This housing closes one air cylinder of a bellows pump and supports that end. Datum: shaft axis; cylinder end face z 0, z outward, y up, front -x.

- Cylinder: 128/114 mm, 0.5 MPa; face seal 118 x 2.5. Moving hub stops at z -2.5 with 3.4 kN.
- Shaft: 16 mm; bush 26 x 12.5 with DIN 472 clip; ISO 7425-2 seal under a plate at z 20, M4 at y ±18.
- Tie rods: M8 at (±50, ±50), 2.3 kN each; 18 mm washers at z 13.5.
- Guard tubes: 20 mm at y ±75, to z 10.25; O-rings 20 x 1.5; 12 mm rods pass through.
- Link plate: 166 x 38, sweeping z 44 to 76.
- Switch bracket: z 28, M4 at (±16.5, 55).
- Cover: z 78, M4 at (±25, ±35), (0, ±91).
- Leak sensor: Rc 1/8 at (0, -53.5).
- Front: Rc 1/4 air, M12 gland.
- Feet: y -112, M8 at (±52.5, z 38).
- Acid fumes; 600 yearly, plus 600 opposite-handed.

End wall, feet and enclosure in one piece suit a sand casting in A356. One pattern serves both hands, because only the machining of the front ports and the air duct differs.

- **Flange:** 15 mm thick, with a 113.8 mm spigot that centres the cylinder and forms the stop. The face groove is 1.9 mm deep and squeezes the seal 24%.
- **Shaft:** a raised pad gives depth for bush, clip and seal in one line.
- **Hood:** 59 x 191 mm at the rim with a 4 mm wall, rounded at both ends to follow the link plate. Bosses inside it take the cover screws, and two ledges carry the switch bracket.
- **Guard tubes:** stepped seats 11 mm deep leave them 0.75 mm free at this end.
- **Air:** the front port meets an 8 mm duct into the cylinder.
- **Feet:** 6 mm thick, with 10 mm slots open at the end.

The casting has at least 1.5° of draft, except on the rim of the raw spigot, and 2 mm of stock on most fitting faces. That rim is 2.5 mm high and drawn straight; the pattern must have 1.5° there too. A baked fluoropolymer coat keeps the acid fumes off the aluminium.

The model, in CadQuery:

```python
"""Right housing. front: the sign of x on the side that has the air port and the gland."""

from math import atan2, copysign, degrees, radians, tan
import cadquery as cq

AXIS_HEIGHT, FLANGE_AT = 112, 135
TIE_OFFSET, LINK_OFFSET = 50, 75
CORD, AIR_SEAL_BORE = 2.5, 118  # face seal on the housing
GROOVE_D, GROOVE_W, GROOVE_H = AIR_SEAL_BORE + CORD, 3.4, 1.9
SPIGOT_D, SPIGOT_H = 113.8, 2.5  # the housing's spigot is the end wall of the air room
DRAFT, STOCK, SOLE_STOCK, CAST_R = 1.5, 2, 3.5, 3
FLANGE_W, FLANGE_T, FLANGE_CORNER = 128, 15, 13
HOOD_W, HOOD_H, HOOD_L, HOOD_WALL = 59, 191, 78, 4
FOOT_L, FOOT_T = 51, 6
ARCH_W, ARCH_H = 72, 10
SLOT_W, SLOTS_LONG, SLOTS_ACROSS = 10, 346, 105  # for the pump's four M8 anchor bolts, two in each housing
SLOT_Z = SLOTS_LONG / 2 - FLANGE_AT
SCREW_INSET, SCREW_Y, SCREW_BOSS_D, COVER_TAP_L = 4.5, 35, 8, 11
SPOT_D, SPOT_Z = 19, FLANGE_T - 1.5
AIR_THREAD = 13.16
AIR_TAP_L = 11
AIR_Z, AIR_BOSS_D, AIR_SPOT_D, AIR_FACE = 13, 23, 20, 61.5
AIR_DRILL_D, AIR_DRILL_L, DUCT_D, DUCT_X = 11.1, 21, 8, 45
PAD_W, PAD_H, PAD_Z, PAD_SCREW_Y, PAD_TAP_L = 32, 52, 20, 18, 10
BUSH_D = 26
BUSH_SEAT_Z = 14
SHAFT_HOLE = 17
CLIP_D = 27.2
CLIP_GROOVE_W = 1.3
SEAL_SEAT_D, SEAL_SEAT_L = 23.5, 3.2  # ISO 7425-2 for a 16 rod
GUARD_SEAT_D = 20.3
GUARD_SEAT_L = 11
LINK_HOLE = 14
GUARD_MOUTH_D = 23
GUARD_GROOVE_D = 22.4
GUARD_GROOVE_W = 2
GUARD_GROOVE_Z = 4
GLAND_Y = -69
GLAND_Z = 28
GLAND_FACE = 28.5
GLAND_THREAD = 12
LEAK_Y = -53.5
LEAK_SPOT_D = 14
LEAK_HOLE = 5
LEAK_THREAD = 9.73
LEAK_TAP_L = 8.5
LEAK_DRILL_D = 8.2
LEAK_DRILL_L = 10.5
LEDGE_X = 16.5
LEDGE_W = 11
LEDGE_Z = 28
LEDGE_TAP_L = 9
SWITCH_Y = 55
TIE_D = 8
CLEARANCE, CORE, TAP_ROOM = {4: 4.5, 6: 6.6, 8: 9, 10: 10.5}, {4: 3.3, 6: 5}, 3
TIE_PLACES = [(x, y) for x in (-TIE_OFFSET, TIE_OFFSET) for y in (-TIE_OFFSET, TIE_OFFSET)]
LINK_PLACES = [(0, LINK_OFFSET), (0, -LINK_OFFSET)]
PAD_PLACES = [(0, PAD_SCREW_Y), (0, -PAD_SCREW_Y)]
LEDGE_PLACES = [(LEDGE_X, SWITCH_Y), (-LEDGE_X, SWITCH_Y)]
LEAK_PLACE = [(0, LEAK_Y)]
SIDE_SCREWS = [(s * (HOOD_W / 2 - SCREW_INSET), y) for s in (-1, 1) for y in (-SCREW_Y, SCREW_Y)]
END_SCREWS = [(0, s * (HOOD_H / 2 - SCREW_INSET)) for s in (-1, 1)]
COVER_PLACES = SIDE_SCREWS + END_SCREWS


def rounds(d, z0, z1, at=((0, 0),), bore=0, plane="XY"):
    """Cylinders, or rings with a bore, from z0 to z1 above a plane."""
    circles = cq.Workplane(plane).workplane(offset=z0).pushPoints(at).circle(d / 2)
    if bore:
        circles = circles.circle(bore / 2)
    return circles.extrude(z1 - z0)


def tapped(d, mouth, length, at=((0, 0),)):
    """Blind tapped holes from z = mouth toward z = 0, with the core hole drilled deeper."""
    core = rounds(CORE[d], mouth - length - TAP_ROOM, mouth, at)
    return rounds(d, mouth - length, mouth, at).union(core)


def housing_casting():
    """One casting serves both ends, with stock on flange face, spigot, pad, ledges, rim and soles."""
    half, sole, rim = FLANGE_W / 2, -AXIS_HEIGHT - SOLE_STOCK, HOOD_L + STOCK
    slope = tan(radians(DRAFT))
    parting, flare = (0, 0, -STOCK), 2 * rim * slope
    Box = cq.selectors.BoxSelector

    # Flange with its feet and the bosses of the air port
    side = (
        cq.Workplane("YZ", origin=(-half, 0, 0))
        .polyline([(half, -STOCK), (half, FLANGE_T), (FOOT_T + 1 - AXIS_HEIGHT, FLANGE_T),
                   (FOOT_T - AXIS_HEIGHT, FOOT_L), (sole, FOOT_L), (sole, -STOCK)])
        .close()
        .extrude(FLANGE_W)
        .union(rounds(AIR_BOSS_D, -half, half, [(0, AIR_Z)], plane="YZ"))
        .edges(Box((-1, -AXIS_HEIGHT, FLANGE_T - 0.1), (1, half - 1, FLANGE_T + 0.1)))
        .fillet(CAST_R)
    )
    arch_x, arch_y, corner = ARCH_W / 2, ARCH_H - AXIS_HEIGHT, half - FLANGE_CORNER
    flange = (
        cq.Sketch()
        .polygon([(-half, sole), (-arch_x, sole), (-arch_x, arch_y), (arch_x, arch_y), (arch_x, sole),
                  (half, sole), (half, corner), (corner, half), (-corner, half), (-half, corner),
                  (-half, sole)])
        .vertices(Box((-FLANGE_W, 0, -1), (FLANGE_W, FLANGE_W, 1)))
        .fillet(2 * CAST_R)
        .reset()
        .vertices(Box((-half, arch_y - 1, -1), (half, arch_y + 1, 1)))
        .fillet(CAST_R)
        .reset()
    )
    casting = side.intersect(
        cq.Workplane("XY", origin=parting).placeSketch(flange).extrude(FOOT_L + STOCK, taper=DRAFT)
    )

    # Hood round the link plate
    hood = (
        cq.Workplane("XY", origin=parting)
        .slot2D(HOOD_H + flare, HOOD_W + flare, 90)
        .extrude(rim + STOCK, taper=DRAFT)
    )
    casting = (
        casting.union(hood)
        .edges(Box((-32, -100, FLANGE_T - 1), (32, half + 1, AIR_Z + AIR_BOSS_D), boundingbox=True))
        .fillet(CAST_R)
    )
    outline = (
        cq.Sketch()
        .slot(HOOD_H - HOOD_W, HOOD_W - 2 * HOOD_WALL, 90)
        .push([cq.Location((x, y, 0), (0, 0, 1), degrees(atan2(y, x))) for x, y in COVER_PLACES])
        .circle(SCREW_BOSS_D / 2, mode="s")
        .reset()
        .vertices(Box((-HOOD_W, -HOOD_W, -1), (HOOD_W, HOOD_W, 1)))
        .fillet(4)
        .reset()
        .vertices(">Y or <Y")
        .fillet(4)
        .reset()
        .wires()
        .val()
    )
    floor = outline.offset2D(-(rim - FLANGE_T) * slope, "intersection")[0]
    pocket = cq.Solid.makeLoft(
        [outline.moved(cq.Location((0, 0, rim))), floor.moved(cq.Location((0, 0, FLANGE_T)))], True
    )
    casting = casting.cut(cq.Workplane(obj=pocket))

    # Ledges of the switch bracket
    ledge_h = LEDGE_Z + STOCK - FLANGE_T
    spread = ledge_h * slope
    ledges = (
        cq.Sketch()
        .push([(copysign(LEDGE_X + LEDGE_W / 3, x), y) for x, y in LEDGE_PLACES])
        .rect(5 * LEDGE_W / 3 + 2 * spread, LEDGE_W + 2 * spread)
        .reset()
        .vertices()
        .fillet(CAST_R + spread)
        .reset()
    )
    casting = (
        casting.union(
            cq.Workplane("XY", origin=(0, 0, FLANGE_T)).placeSketch(ledges).extrude(ledge_h, taper=DRAFT)
        )
        .edges()
        .filter(lambda e: abs(e.Center().x) > 20 and abs(e.Center().y - SWITCH_Y) < LEDGE_W - 1
                and 20 < e.Center().z < 25)
        .fillet(2.5)
    )
    casting = (
        casting.faces(cq.selectors.NearestToPointSelector((0, 0, FLANGE_T)))
        .edges()
        .fillet(2)
    )

    # Pad of the shaft seal, and spigot of the barrel
    pad = (
        cq.Workplane("XY", origin=(0, 0, FLANGE_T))
        .slot2D(PAD_H, PAD_W, 90)
        .extrude(PAD_Z + STOCK - FLANGE_T, taper=2 * DRAFT)
    )
    return (
        casting.union(pad)
        .edges(Box((-PAD_W / 2 - 1, -PAD_H / 2 - 1, FLANGE_T - 1),
                   (PAD_W / 2 + 1, PAD_H / 2 + 1, FLANGE_T + 1), boundingbox=True))
        .fillet(CAST_R)
        .union(rounds(SPIGOT_D + 2 * STOCK, -STOCK - SPIGOT_H, -STOCK))
    )


front = -1

edge = cq.Plane((0, 0, 0), (0, front, 0), (front, 0, 0))
air, gland = [(0, AIR_Z)], [(front * GLAND_Y, GLAND_Z)]

# Faces
housing = (
    housing_casting()
    .intersect(
        cq.Workplane("XY", origin=(0, -AXIS_HEIGHT, -SPIGOT_H))
        .box(2 * FLANGE_W, 2 * FLANGE_W, HOOD_L + SPIGOT_H, centered=(True, False, False))
    )
    .cut(rounds(3 * FLANGE_W, -SPIGOT_H, 0, bore=SPIGOT_D))
    .cut(
        cq.Workplane("XY", origin=(0, 0, PAD_Z))
        .box(PAD_W, PAD_H, STOCK, centered=(True, True, False))
    )
    .cut(rounds(GROOVE_D + GROOVE_W, 0, GROOVE_H, bore=GROOVE_D - GROOVE_W))
)

# Shaft guide and seal
housing = (
    housing.cut(rounds(SHAFT_HOLE, -SPIGOT_H, PAD_Z))
    .cut(rounds(BUSH_D, -SPIGOT_H, BUSH_SEAT_Z))
    .cut(rounds(CLIP_D, 0, CLIP_GROOVE_W))
    .cut(rounds(SEAL_SEAT_D, PAD_Z - SEAL_SEAT_L, PAD_Z))
    .cut(tapped(4, PAD_Z, PAD_TAP_L, PAD_PLACES))
)

# Switch bracket
housing = (
    housing.cut(rounds(LEAK_SPOT_D, LEDGE_Z, LEDGE_Z + STOCK, LEDGE_PLACES))
    .cut(tapped(4, LEDGE_Z, LEDGE_TAP_L, LEDGE_PLACES))
)

# Rods, guard tubes and cover screws
housing = (
    housing.cut(rounds(CLEARANCE[TIE_D], 0, FLANGE_T, TIE_PLACES))
    .cut(rounds(SPOT_D, SPOT_Z, FLANGE_T, TIE_PLACES))
    .cut(rounds(LINK_HOLE, 0, FLANGE_T, LINK_PLACES))
    .copyWorkplane(cq.Workplane(cq.Plane((0, 0, 0), (1, 0, 0), (0, 0, -1))))
    .pushPoints(LINK_PLACES)
    .cskHole(GUARD_SEAT_D, GUARD_MOUTH_D, 90, GUARD_SEAT_L)
    .cut(rounds(GUARD_GROOVE_D, GUARD_GROOVE_Z, GUARD_GROOVE_Z + GUARD_GROOVE_W, LINK_PLACES))
    .cut(tapped(4, HOOD_L, COVER_TAP_L, COVER_PLACES))
)

# Air port, cable gland and leak sensor
housing = (
    housing.cut(rounds(AIR_SPOT_D, AIR_FACE, FLANGE_W, air, plane=edge))
    .cut(rounds(AIR_THREAD, AIR_FACE - AIR_TAP_L, AIR_FACE, air, plane=edge))
    .cut(rounds(AIR_DRILL_D, AIR_FACE - AIR_DRILL_L, AIR_FACE, air, plane=edge))
    .cut(rounds(DUCT_D, -SPIGOT_H, AIR_Z, [(front * DUCT_X, 0)]))
    .cut(rounds(SPOT_D, GLAND_FACE, FLANGE_W, gland, plane=edge))
    .cut(rounds(GLAND_THREAD, GLAND_FACE - GLAND_THREAD, GLAND_FACE, gland, plane=edge))
    .cut(rounds(LEAK_SPOT_D, SPOT_Z, PAD_Z, LEAK_PLACE))
    .cut(rounds(LEAK_THREAD, SPOT_Z - LEAK_TAP_L, SPOT_Z, LEAK_PLACE))
    .cut(rounds(LEAK_DRILL_D, SPOT_Z - LEAK_DRILL_L, SPOT_Z, LEAK_PLACE))
    .cut(rounds(LEAK_HOLE, -SPIGOT_H, SPOT_Z, LEAK_PLACE))
)

# Anchor slots, open toward the ends of the pump
slots = (
    cq.Workplane("XZ", origin=(0, -AXIS_HEIGHT, 0))
    .pushPoints([(-SLOTS_ACROSS / 2, FOOT_L), (SLOTS_ACROSS / 2, FOOT_L)])
    .slot2D(2 * (FOOT_L - SLOT_Z) + SLOT_W, SLOT_W, 90)
    .extrude(-2 * FOOT_T)
)

result = housing.cut(slots)
```
